- Closes the socket for an optional propeller guard at the end of a drone's rotor pod, so that the craft looks finished without guards.
- Datum: rotor axis at the seam between the two body shells; x outward, z up.
- Socket in the upper shell's wall: 122° of arc centred on x, 5 mm high from the seam; the pod's outside radius is 23.
- Lower shell: flat seats at z 0, with holes 4.5 deep, 2.2 mm across at the mouth and 2.1 at the floor, at radius 19.2, ±40° from x.
- Upper shell: a boss comes down to z 2 at radius 19.2 on x. A 2 mm screw passes up into it from below.
- It must stay put on the open lower shell while the upper one is lowered.
- Only handling loads.
- Four per craft, 400,000 a year.

Two things matter here: filling the opening neatly, and staying in place during assembly. The outer wall is an arc of 121°, 4.9 mm high and 1.5 mm thick at its foot, flush with the pod. It narrows upward by 2° to slip into the socket.

Behind it a 2 mm tongue fills the gap under the upper shell's boss. Once the shells are screwed together the tongue is clamped, and the screw runs through its 2.3 mm hole, so the blank needs no fastener of its own.

Two pegs, 2 mm across and 3 mm long with tapered ends, hold it on the lower shell until then. It is moulded in ABS and parted at the flat underside. A tab 10 mm wide stands 2 mm proud outside and takes the gate.

The model, in CadQuery:

```python
"""Guard blank. Shuts the socket in the pod's end while no guard is fitted. Two pegs seat it on the lower shell."""

import math
import cadquery as cq

SHUT_OFF = 2  # draft of the wall and the tab, the same as the socket's
CLEAR = 2.3
POD_R = 23
SOCKET_ARC, SOCKET_HIGH, BLANK_TONGUE, BLANK_TAB = 122, 5, 2, (10, 2)  # socket for a propeller guard; tab: wide, proud
BLANK_PEG, BLANK_PEG_LENGTH, BLANK_PEG_ANGLE = 2, 3, 40
POD_SCREW_R = 19.2


def slope(angle):
    return math.tan(math.radians(angle))


def sector(r0, r1, arc):
    return (
        cq.Workplane("XY")
        .moveTo(*polar(r0, -arc / 2))
        .lineTo(*polar(r1, -arc / 2))
        .threePointArc((r1, 0), polar(r1, arc / 2))
        .lineTo(*polar(r0, arc / 2))
        .threePointArc((r0, 0), polar(r0, -arc / 2))
        .close()
    )


def polar(r, angle):
    return r * math.cos(math.radians(angle)), r * math.sin(math.radians(angle))


high, (tab, proud) = SOCKET_HIGH - 0.1, BLANK_TAB

wall = sector(POD_R - 1.5, POD_R, SOCKET_ARC - 1).extrude(high, taper=SHUT_OFF)
rib = (
    cq.Workplane("XY", origin=(POD_R + (proud - 1.2) / 2, 0, 0))
    .placeSketch(cq.Sketch().rect(proud + 1.2, tab).vertices().fillet(0.8))
    .extrude(high - 1, taper=SHUT_OFF)
)
tongue = sector(POD_SCREW_R - 2.2, POD_R - 0.8, 2 * BLANK_PEG_ANGLE + 14).extrude(BLANK_TONGUE)
peg = (
    cq.Workplane("XZ")
    .polyline([
        (0, 0),
        (BLANK_PEG / 2, 0),
        (BLANK_PEG / 2, 0.5 - BLANK_PEG_LENGTH),
        (BLANK_PEG / 2 - 0.5 * slope(30), -BLANK_PEG_LENGTH),
        (0, -BLANK_PEG_LENGTH),
    ])
    .close()
    .revolve(360, (0, 0, 0), (0, 1, 0))
)

blank = wall.union(rib).union(tongue)
for s in (1, -1):
    blank = blank.union(peg.translate((*polar(POD_SCREW_R, s * BLANK_PEG_ANGLE), 0)))
blank = blank.cut(cq.Workplane("XY").center(POD_SCREW_R, 0).circle(CLEAR / 2).extrude(high))

result = blank
```
